On a robot's elbow, users plug in their tool wiring. One part must hold the sockets and close the housing. The housing has an inside step: a floor and an upright face at right angles. Datum: their corner and the middle of the width.

- Upright face: 39 mm high, 102 mm wide, with an opening about 88 × 30 mm. M3 threads at height 34.5 (0 and ±45 across) and at height 10 (±47).
- Floor: 46.2 mm long, 103 mm wide at the corner, 90 mm at 16 mm out and 87.3 mm at its end, with an opening that narrows from 88 mm at the corner to 72 mm. M4 threads 9 mm out at ±45 and 41 mm out at ±39.5.
- Sockets: one 15-way D-sub (26 × 10 cut-out, screws 33.3 apart) and two RJ45 (15 × 14, screws 20.5 apart), each up to 17 mm deep.
- Removing the part must give access to plugs inside.
- Plugs are pushed on by hand. 400 a year.

One angle covers both openings, so taking off nine screws lays the whole wiring room open. Two flat plates would leave a seam at the corner and still need alignment.

The plate is 1.5 mm DC01, laser-cut and bent once. Panel sockets are made for thin sheet, and five screws round the upright leg support it close to where plugs are pushed. The bend has a 3 mm outside radius, so it sits in the step without touching the corner.

All three sockets are in one row 18 mm above the floor, over the opening, where their bodies have depth behind them. The D-sub is 19 mm to one side of the middle. The RJ45 sockets are 16 and 34 mm to the other, which leaves a 3 mm web between their cut-outs.

The floor leg narrows with the housing, but it overhangs the floor's edge: by 0.3 mm at the end, and by up to 1.8 mm about 16 mm out from the corner. Trimmed flush, it would keep only 1.2 mm of sheet outside the M4 holes nearest the corner, so the lip stays, and its edges are rounded to 0.5 mm in the flat blank, before bending and coating, to spare users' hands. The rounding runs on through the bend and up the sides of the upright leg. Powder coat finishes it.

The part in OpenSCAD (millimetres):

```openscad
// Connector plate. The brief's datum is at (11, -40, 0): the floor leg runs toward +x, the upright leg toward -y, and z is across.

$fn = 96;
eps = 0.01;

CLEAR_3 = 3.4;
CLEAR_4 = 4.5;
ELBOW_FACE = -40;
NOSE_X = 58;
NOSE_HALF = 44.5;
HOOD_X = 11;
HOOD_Y = -79;
FACE_T = 1.5;
FACE_SCREWS = [for (p = [[20, 45], [52, 39.5]], s = [-1, 1]) [p[0], s * p[1]]];
FACE_ROUND = 0.5;  // the floor leg overhangs the housing, within reach of hands
SOCKET_Y = -58;
DSUB_Z = 19;
LAN_Z = [-16, -34];
SOCKET_SCREWS = [[-74.5, 45], [-74.5, 0], [-74.5, -45], [-50, 47], [-50, -47]];
// IEC 60807 shell A; RJ45 panel coupler
DSUB_CUT = [26, 10];
DSUB_PITCH = 33.3;
LAN_CUT = [15, 14];
LAN_PITCH = 20.5;

// half of the floor leg's outline, as [x, z, corner radius]
FACE_EDGE = [
    [HOOD_X, 51, 0],
    [19, 51, 10],
    [33, NOSE_HALF - 0.5, 20],
    [NOSE_X - 0.5, NOSE_HALF - 0.5, 4]
];
SHOULDER = FACE_EDGE[1];
WAIST = FACE_EDGE[2];
NOSE = FACE_EDGE[3];
SLOPE = atan2(SHOULDER[1] - WAIST[1], WAIST[0] - SHOULDER[0]);

WIDTH = 2 * FACE_EDGE[0][1];
BEND_R = 2 * FACE_T;  // outside radius
BEND_X = HOOD_X + BEND_R;
BEND_Y = ELBOW_FACE - BEND_R;

// centres of the edge rounding along the shoulder and the waist
shoulder_path = [for (i = [0 : 8]) let (a = SLOPE * i / 8, r = SHOULDER[2] - FACE_ROUND)
    [SHOULDER[0] - SHOULDER[2] * tan(SLOPE / 2) + r * sin(a),
     SHOULDER[1] - SHOULDER[2] + r * cos(a)]];
waist_path = [for (i = [0 : 12]) let (a = SLOPE * (1 - i / 12), r = WAIST[2] + FACE_ROUND)
    [WAIST[0] + WAIST[2] * tan(SLOPE / 2) - r * sin(a),
     WAIST[1] + WAIST[2] - r * cos(a)]];

// Section of the sheet, both edges rounded; its thickness runs from y = 0.
module sheet_section(width) {
    hull()
        for (x = [-1, 1] * (width / 2 - FACE_ROUND), y = [FACE_ROUND, FACE_T - FACE_ROUND])
            translate([x, y]) circle(FACE_ROUND, $fn = 24);
}

module sheet_disc(r) {
    rotate_extrude()
        intersection() {
            sheet_section(2 * r);
            square([r, FACE_T]);
        }
}

// Rounded discs at the points and at their mirror images about x.
module disc_pairs(points, r) {
    for (p = points, s = [-1, 1])
        translate([p[0], s * p[1], 0]) sheet_disc(r);
}

// The floor leg, lying flat as (x, z).
module floor_leg() {
    hull() {
        translate([BEND_X - eps, 0, 0])
            rotate([90, 0, 90]) linear_extrude(1) sheet_section(WIDTH);
        disc_pairs(concat(shoulder_path, [waist_path[0]]), FACE_ROUND, $fn = 24);
    }
    for (i = [0 : len(waist_path) - 2])
        hull() disc_pairs([waist_path[i], waist_path[i + 1]], FACE_ROUND, $fn = 24);
    hull() {
        disc_pairs([waist_path[len(waist_path) - 1]], FACE_ROUND, $fn = 24);
        disc_pairs([[NOSE[0] - NOSE[2], NOSE[1] - NOSE[2]]], NOSE[2]);
    }
}

module bend() {
    translate([BEND_X, BEND_Y, 0])
        rotate([0, 0, 90])
            rotate_extrude(angle = 90)
                translate([BEND_R, 0]) rotate(90) sheet_section(WIDTH);
}

module upright_leg() {
    translate([HOOD_X + FACE_T, BEND_Y + eps, 0])
        rotate([90, 0, 0])
            linear_extrude(BEND_Y - HOOD_Y + eps)
                rotate(90) sheet_section(WIDTH);
}

// Panel cut-outs of one DA-15 and two RJ45, their long sides along x.
module socket_cutouts() {
    translate([DSUB_Z, SOCKET_Y]) {
        offset(r = 1) square(DSUB_CUT - [2, 2], center = true);
        for (s = [-1, 1])
            translate([s * DSUB_PITCH / 2, 0]) circle(1.6);
    }
    for (z = LAN_Z)
        translate([z, SOCKET_Y]) {
            square(LAN_CUT, center = true);
            for (s = [-1, 1])
                translate([0, s * LAN_PITCH / 2]) circle(1.1);
        }
}

// The upright leg's openings, as (z, y).
module connector_plate_cutouts() {
    socket_cutouts();
    for (p = SOCKET_SCREWS)
        translate([p[1], p[0]]) circle(d = CLEAR_3);
}

module connector_plate() {
    difference() {
        union() {
            translate([0, ELBOW_FACE, 0]) rotate([90, 0, 0]) floor_leg();
            bend();
            upright_leg();
        }
        for (p = FACE_SCREWS)
            translate([p[0], ELBOW_FACE + 1, p[1]])
                rotate([90, 0, 0]) cylinder(d = CLEAR_4, h = FACE_T + 2);
        translate([HOOD_X + FACE_T + eps, 0, 0])
            rotate([0, -90, 0])
                linear_extrude(FACE_T + 2 * eps) connector_plate_cutouts();
    }
}

connector_plate();
```
